Each end of a pool cleaner's dry pod has a round port for a pump motor; this cap closes it, at 3 m depth (30 kPa). Datum: the port's face, z outward. The port's bore is 40.3 mm, widened to 43.2 mm for the first 2.8 mm, for a 40 × 2 mm O-ring. Four 2.9 mm screws stand at radius 26.5, at 45° to x. The motor, 35.8 mm across and 235 g, has its face at z = 7, a 13 × 4.5 mm pilot, M3 holes at x = ±12.5 and a 3.175 mm shaft; its peak torque is 0.12 N m. Its two screws go in from the wet side, so they are M3 × 6 sealing screws, with an O-ring under the head. A shaft seal of 10 × 6 mm must end before the propeller at z = 20. Outside, a water duct, 62 mm inside and 67 outside, stands at z = 1.5 and is held by 2.9 mm screws at x = ±38.5, with 8 mm free behind them. 60,000 a year.

Motor, seal and duct must share one axis, so one moulding locates all three. Glass-filled PBT keeps its size in water and in the motor's warmth.

A 40 mm spigot leaves 1.6 mm for the 2 mm O-ring, a squeeze of 20%. Water pushes the cap onto its port with 0.03 × π × 43.2²/4 = 44 N, so the screws need not resist the depth.

A cup takes the motor's nose and ends in a 3 mm plate; its wall is 3 mm outside the port and 1.8 mm in the spigot. A 13.1 mm nest centres the pilot. Beyond it, a neck holds the shaft seal in a 9.9 mm pocket, a 0.1 mm press fit, and ends at z = 18.7, clear of the propeller.

The flange is 3 mm thick inside the duct and steps down to 1.5 mm, so that the duct centres on the step. Two ears carry its screws in bosses 7 mm deep. The mould parts at the flange's face, so that no line crosses a seal's seat.

The part in FreeCAD (millimetres):

```python
"""End cap. About z, outward from the port's face: carries the motor inside, the shaft seal and the duct outside."""

import math
import FreeCAD as App
import Part
from FreeCAD import Vector

RIB_DRAFT = 0.6
PILOT = 2.5
LEAD_IN = 0.4
CLEAR = 3.2
BOSS = 6.5
CAP_SCREW_R = 26.5
ORING_D = 40
ORING_DEPTH = 2.8
MOTOR_D = 35.8
MOTOR_PILOT = 13
MOTOR_PILOT_H = 4.5
MOTOR_HOLES = 25
SHAFT_D = 3.175
MOTOR_FACE, CAP_T, SPIGOT_L, SEAL_Z, SEAL_D, SEAL_W = 7, 3, 6, 12.7, 10, 6
GUARD_R = 31
GUARD_Z = (1.5, 20)
DUCT_WALL = 2.5
DUCT_EAR = 38.5


def lean(height, angle):
    return abs(height) * math.tan(math.radians(angle))


def post(d, z0, z1, draft=RIB_DRAFT):
    """A round boss or cored hole, d across at z0, that narrows toward z1 (widens, with a negative draft)."""
    foot, axis, height = Vector(0, 0, z0), Vector(0, 0, 1 if z1 > z0 else -1), abs(z1 - z0)
    if draft:
        return Part.makeCone(d / 2, d / 2 - lean(height, draft), height, foot, axis)
    return Part.makeCylinder(d / 2, height, foot, axis)


def turned(profile):
    """A body of revolution about z, from (radius, z) corners."""
    points = [Vector(r, 0, z) for r, z in profile]
    face = Part.Face(Part.makePolygon(points + points[:1]))
    return face.revolve(Vector(0, 0, 0), Vector(0, 0, 1), 360)


def pilot(d, z0, z1):
    """The cored hole for a thread-forming screw, from its lead-in at z0 to z1."""
    return turned([(0, z0), (d / 2 + LEAD_IN, z0), (d / 2, z0 + math.copysign(LEAD_IN, z1 - z0)), (d / 2 - lean(z1 - z0, RIB_DRAFT), z1), (0, z1)])


CAP_SCREWS = [(CAP_SCREW_R * math.cos(math.radians(a)), CAP_SCREW_R * math.sin(math.radians(a))) for a in (45, 135, 225, 315)]

spigot, cup, plate, tip = ORING_D / 2, MOTOR_D / 2 + 0.2, MOTOR_FACE + CAP_T, SEAL_Z + SEAL_W
nest, step = MOTOR_PILOT / 2 + 0.05, MOTOR_FACE + MOTOR_PILOT_H + 0.1
cap = turned([(cup + 0.15, -SPIGOT_L), (spigot - 0.5, -SPIGOT_L), (spigot - 0.05, -SPIGOT_L + 1), (spigot, -ORING_DEPTH), (spigot, 0), (GUARD_R + DUCT_WALL, 0), (GUARD_R + DUCT_WALL, GUARD_Z[0]),
              (GUARD_R - 0.15, GUARD_Z[0]), (GUARD_R - 0.15, CAP_T - 0.5), (GUARD_R - 0.65, CAP_T), (cup + CAP_T, CAP_T), (cup + CAP_T - 0.2, plate - 1), (cup + CAP_T - 1.2, plate),
              (nest + 2.6, plate), (nest + 1.6, tip), (SEAL_D / 2 + 0.4, tip), (SEAL_D / 2 - 0.05, tip - 1), (SEAL_D / 2 - 0.05, SEAL_Z), (SHAFT_D / 2 + 0.6, SEAL_Z),
              (SHAFT_D / 2 + 0.6, step), (nest, step), (nest + 0.05, MOTOR_FACE + LEAD_IN), (nest + 0.05 + LEAD_IN, MOTOR_FACE), (cup, MOTOR_FACE)])

ear_r = BOSS / 2 + 1
low, high = Vector(DUCT_EAR, -ear_r, 0), Vector(DUCT_EAR, ear_r, 0)
sides = Part.makePolygon([high, Vector(DUCT_EAR - 7, ear_r, 0), Vector(DUCT_EAR - 7, -ear_r, 0), low])
end = Part.Arc(low, Vector(DUCT_EAR + ear_r, 0, 0), high).toShape()
ear = Part.Face(Part.Wire(sides.Edges + [end])).extrude(Vector(0, 0, GUARD_Z[0]))
cap = cap.multiFuse([ear, ear.rotated(Vector(0, 0, 0), Vector(0, 0, 1), 180)]).removeSplitter()

ears = [Vector(DUCT_EAR, 0, 0), Vector(-DUCT_EAR, 0, 0)]
cap = cap.multiFuse([post(BOSS, 0, -7).translated(p) for p in ears]).removeSplitter()

holes = [pilot(PILOT, GUARD_Z[0], -7).translated(p) for p in ears]
holes += [post(CLEAR, 0, CAP_T, 0).translated(Vector(x, y, 0)) for x, y in CAP_SCREWS]
holes += [post(CLEAR, MOTOR_FACE, plate, 0).translated(Vector(x, 0, 0)) for x in (MOTOR_HOLES / 2, -MOTOR_HOLES / 2)]
for hole in holes:
    cap = cap.cut(hole)

result = cap.removeSplitter()
Part.show(result)
```
